- Returns the clip lever of an air chuck, so that its latch bites the tyre valve.
- Datum: the pivot pin's axis, mm.
- Pin 2.5 across; the spring sits on it between two ears 8.2 apart.
- On one side, a flat of the chuck lies 3.3 from the axis and runs 7.5 past it toward the hose.
- On the other side, the lever's plate has its inner face 4.2 from the axis. It runs the same way and opens 14° from the flat at rest, 5° when squeezed.
- Torque on the lever: at least 100 N·mm at rest, at most 200 when squeezed.
- Damp air, outdoors, -10 to 60 °C.
- No fixing holes in either part. 200,000 a year.

Two faces that open like a wedge suit a torsion spring with straight legs that simply rest on them. It is wound from 1.2 mm stainless spring wire, grade 301.

About 5.4 turns at 1.25 mm pitch make a coil 8.0 mm wide, just inside the ears. It is 6 mm across outside, which clears both the flat and the plate, and 3.6 mm inside. The legs are 6.5 mm on the flat and 10 mm under the plate, and stand 23.6° apart as fitted.

At 190 GPa the rate is about 3.9 N·mm per degree. The spring is wound 44° wider open than it sits; play on the pin uses up some 10°. That leaves 130 N·mm at rest and 165 after 9° more.

The price of the small room is a tight coil, only four wire diameters across. Its inner side reaches about 1,200 MPa when squeezed, so the wire must be hard drawn.

The part in FreeCAD (millimetres):

```python
"""Clip spring."""

import FreeCAD as App
import Part
from FreeCAD import Vector

COIL_WIRE, COIL_R, COIL_PITCH, COIL_TURNS, COIL_LEGS = 1.2, 2.4, 1.25, 5, (6.5, 10)
COIL_OPEN = 23.6
COIL_ANGLE = 360 * COIL_TURNS + 180 - COIL_OPEN
COIL_H = COIL_PITCH * COIL_ANGLE / 360

helix = Part.makeHelix(COIL_PITCH, COIL_H, COIL_R)
circle = Part.makeCircle(COIL_WIRE / 2)
circle.Placement = App.Placement(Vector(COIL_R, 0, 0), App.Rotation(Vector(1, 0, 0), 90))
spring = helix.makePipeShell([Part.Wire(circle)], True, True)

ends = sorted(spring.Faces, key=lambda f: f.Area)[:2]
ends.sort(key=lambda f: f.CenterOfMass.z)
for end, leg in zip(ends, COIL_LEGS):
    spring = spring.fuse(end.extrude(end.normalAt(0, 0) * leg)).removeSplitter()

result = spring
Part.show(result)
```
